Air valves sit in a sheet-steel box on the back of a manipulator. The box needs a door that a fitter can open for adjustment.

- Box: 280 wide × 375 high outside, open at the front; leave 1 mm between its rim and the door.
- Hoses inside rise up to 7 mm beyond the rim.
- Hinge: a piano hinge outside one long side, its pin in the middle of the 1 mm gap. Two 3.5 mm tapping screws, 110 mm apart about mid-height, 9 mm from the pin.
- Lock: quarter-turn, 19 mm threaded body with two flats 16 mm apart, above and below, on the mid-height line, 46 mm in from the free side. Its tongue lies 25 mm behind the door's face.
- The tongue goes behind a catch whose rear face is 3.5 mm inside the rim, with about 0.5 mm of play.
- Indoor, painted; 40 a year.

The lock sets the depth. Its tongue lies 25 mm behind the face. Taking off 3.5 for the catch, 0.5 play and the 1 mm gap leaves a door 20 mm deep. That also gives the hoses their room.

So the door is a shallow tray, 280 × 375 × 20 mm, laser-cut and folded from 1.5 mm DC01. The four turned edges stiffen the flat face and give the hinge a side to screw to. They meet corner to corner and are welded there.

Two 2.6 mm holes in one side take the tapping screws, 11.5 mm from the face. The lock's hole is a 19.2 mm circle with flats 16.2 apart, which stops the body turning with the key. All holes are cut before folding, in one pass.

The model, in build123d:

```python
"""Main door."""

import math
from build123d import *

CLINCH = (5.4, 7.9, 2)  # self-clinching nut M4: shank, body, height
SHEET_T, SHEET_R = 1.5, 1.5  # boxes
MAIN_BOX = (280, 375, 144)
DOOR_D = 20
DOOR_GAP = 1
HINGE_L = 160
HINGE_SCREW = 9
LOCK_IN = 46
TORQUE_SCREWS = 25
TORQUE_X = 60
X = (1, 0, 0)
Y = (0, 1, 0)
Z = (0, 0, 1)
NX = (-1, 0, 0)
NY = (0, -1, 0)
UP = (Align.CENTER, Align.CENTER, Align.MIN)
SIDES = (-1, 1)
WORLD = Location()


def at(frame, point, z=Z, x=None):
    """A place at a point of a frame, with its z and x along the given ways."""
    return frame * Location(Plane(point, x_dir=x or (Y if abs(Vector(z).X) > 0.9 else X), z_dir=z))


def boss(d, length, points, way=Z, mode=Mode.ADD):
    with Locations(*[at(WORLD, p, way) for p in points]):
        Cylinder(d / 2, length, align=UP, mode=mode)


def hole(d, depth, points, way=Z):
    boss(d, depth, points, way, Mode.SUBTRACT)


def block(x, y, z, mode=Mode.ADD):
    """A box between two values on each axis."""
    with Locations((sum(x) / 2, sum(y) / 2, sum(z) / 2)):
        Box(abs(x[1] - x[0]), abs(y[1] - y[0]), abs(z[1] - z[0]), mode=mode)


def both(size):
    return -size / 2, size / 2


def outline(points, radius=0):
    """A flat outline; a corner may carry its own radius as a third number."""
    with BuildSketch() as sketch:
        Polygon(*[p[:2] for p in points], align=None)
        for p in points:
            if r := p[2] if len(p) > 2 else radius:
                fillet(sketch.vertices().sort_by_distance((*p[:2], 0))[0], r)
    return sketch.sketch


def bent(points, thick, radius, plane=Plane.XY):
    """The section of a strip whose middle runs through the points, with this inner bend radius."""
    corners = [Vector(*p) for p in points]
    ways = [(b - a).normalized() for a, b in zip(corners, corners[1:])]
    normals = [Vector(-w.Y, w.X) for w in ways]
    mitres = [normals[0], *((a + b) / (1 + a.dot(b)) for a, b in zip(normals, normals[1:])), normals[-1]]
    turns = [0, *(math.copysign(1, a.cross(b).Z) for a, b in zip(ways, ways[1:])), 0]
    faces = [[((c + m * s * thick / 2).X, (c + m * s * thick / 2).Y, abs(t) * (radius + thick * (s * t < 0))) for c, m, t in zip(corners, mitres, turns)] for s in SIDES]
    return plane * outline(faces[0] + faces[1][::-1])


def tray(wide, high, deep):
    """A folded tray: its back on z = 0, four walls that meet corner to corner for a weld."""
    out = SHEET_R + SHEET_T
    for span, length, plane in ((wide, high, Plane.XZ), (high, wide, Plane.YZ)):
        half = span / 2 - SHEET_T / 2
        extrude(bent([(-half, deep), (-half, SHEET_T / 2), (half, SHEET_T / 2), (half, deep)], SHEET_T, SHEET_R, plane), amount=length / 2 - out, both=True)
    for s in SIDES:
        block((s * wide / 2, s * (wide / 2 - SHEET_T)), both(high - 2 * SHEET_T - 0.4), (out + 2, deep))
        block(both(wide - 2 * SHEET_T - 0.4), (s * high / 2, s * (high / 2 - SHEET_T)), (out + 2, deep))


def wall_spot(size, wall, along, depth):
    """A point on the outside of a box's wall, and the way out."""
    way = {"top": Y, "bottom": NY, "left": NX, "right": X}[wall]
    return ((way[0] * size[0] / 2, along, depth) if way[0] else (along, way[1] * size[1] / 2, depth)), way


def wall_hole(d, size, wall, along, depth):
    point, way = wall_spot(size, wall, along, depth)
    hole(d, SHEET_T, [point], -Vector(way))


def hinge_screws(depth):
    return [(s * (HINGE_L / 2 - 25), depth) for s in SIDES]


def hinge_holes(size, wall, depth):
    """For a hinge pin at this depth: screw holes for a piano hinge at one side, as here, or nut holes for friction hinges below."""
    if wall == "bottom":
        for along in [x + k for x in both(2 * TORQUE_X) for k in both(TORQUE_SCREWS)]:
            wall_hole(CLINCH[0], size, wall, along, depth - TORQUE_SCREWS / 2)
    else:
        for along, level in hinge_screws(depth - HINGE_SCREW):
            wall_hole(2.6, size, wall, along, level)


MAIN_LOCK = (LOCK_IN - MAIN_BOX[0] / 2, 0)


def door(size, hinge, lock, turned):
    """Seen from inside, so left and right change places."""
    tray(*size[:2], DOOR_D)
    hinge_holes(size, hinge, DOOR_D + DOOR_GAP / 2)
    with BuildSketch() as opening:
        with Locations((-lock[0], lock[1])):
            Circle(9.6)
            Rectangle(20, 16.2, rotation=turned, mode=Mode.INTERSECT)  # the cam lock's double-D hole
    extrude(opening.sketch, amount=SHEET_T, mode=Mode.SUBTRACT)


with BuildPart() as part:
    door(MAIN_BOX, "left", MAIN_LOCK, 0)

result = part.part
```
